On a survey octocopter, each propeller needs a mount that joins it to the motor's rotating cap.

- Motor: flat cap with three M2.5 threads, 5.5 mm deep, on a 13 mm circle. Its 4 mm shaft stands 3 mm out of the cap and centres the mount.
- Propeller: hub 19 mm across and 7 mm thick, 6 mm bore, flat underside. It must come off with one spanner, using a standard M6 washer (1.6 mm) and locknut (up to 8 mm).
- Loads: 15 N of thrust upward and 0.3 N m of torque, at up to 7,000 rpm, in either direction.
- Outdoors, dry, 0 to 35 °C.
- 480 a year.

Everything here must run true about one axis, so it is turned in one piece from 7075-T6, then drilled. A 4.02 mm bore, 5 mm deep, centres it on the shaft.

The flange is 20 mm across, just over the propeller's hub. Three M2.5 screws hold it down. Their heads are 2.5 mm high and sit in 2.8 mm counterbores, so the hub lies flat over them.

The M6 stud starts with 3 mm of plain 6 mm diameter, which centres the propeller better than a thread would. A 4.7 mm relief groove follows, then thread. Propeller, washer and nut take at most 16.6 mm of the 26 mm stud.

Torque goes through friction: 0.3 / (0.2 × 0.007) = 214 N of clamping is enough. A nut driven to 3 N m gives about 2,500 N, or 144 MPa in the groove, under a third of the alloy's yield.

The part in CadQuery (millimetres):

```python
"""Prop adapter. Flange on z = 0, with the standard M6 propeller stud."""

import cadquery as cq

M25_CLEAR = 2.9
SLIP = 0.02
MOTOR_SHAFT = 4
ADAPTER_D, ADAPTER_H, STUD_D, STUD_L, STUD_RELIEF, STUD_THREAD_FROM = 20, 8.5, 6, 26, 4.7, 5
ADAPTER_PCD, ADAPTER_CBORE, ADAPTER_CBORE_H, PILOT_H = 13, 5, 2.8, 5


def turned(*points):
    """A half section about z, from (radius, z) points."""
    return cq.Workplane("XZ").polyline(points).close()


r, s, top, groove = ADAPTER_D / 2, STUD_D / 2, ADAPTER_H + STUD_L, ADAPTER_H + STUD_THREAD_FROM
adapter = (
    turned((0, 0), (r, 0), (r, ADAPTER_H - 0.5), (r - 0.5, ADAPTER_H), (s, ADAPTER_H), (s, groove - 2), (STUD_RELIEF / 2, groove - 2),
           (STUD_RELIEF / 2, groove), (s, groove), (s, top - 0.8), (s - 0.8, top), (0, top))
    .revolve(360, (0, 0, 0), (0, 1, 0))
    .cut(cq.Workplane("XY").circle((MOTOR_SHAFT + SLIP) / 2).extrude(PILOT_H))
    .copyWorkplane(cq.Workplane("XY", origin=(0, 0, ADAPTER_H)))
    .polarArray(ADAPTER_PCD / 2, 0, 360, 3)
    .cboreHole(M25_CLEAR, ADAPTER_CBORE, ADAPTER_CBORE_H, ADAPTER_H)
)

result = adapter
```
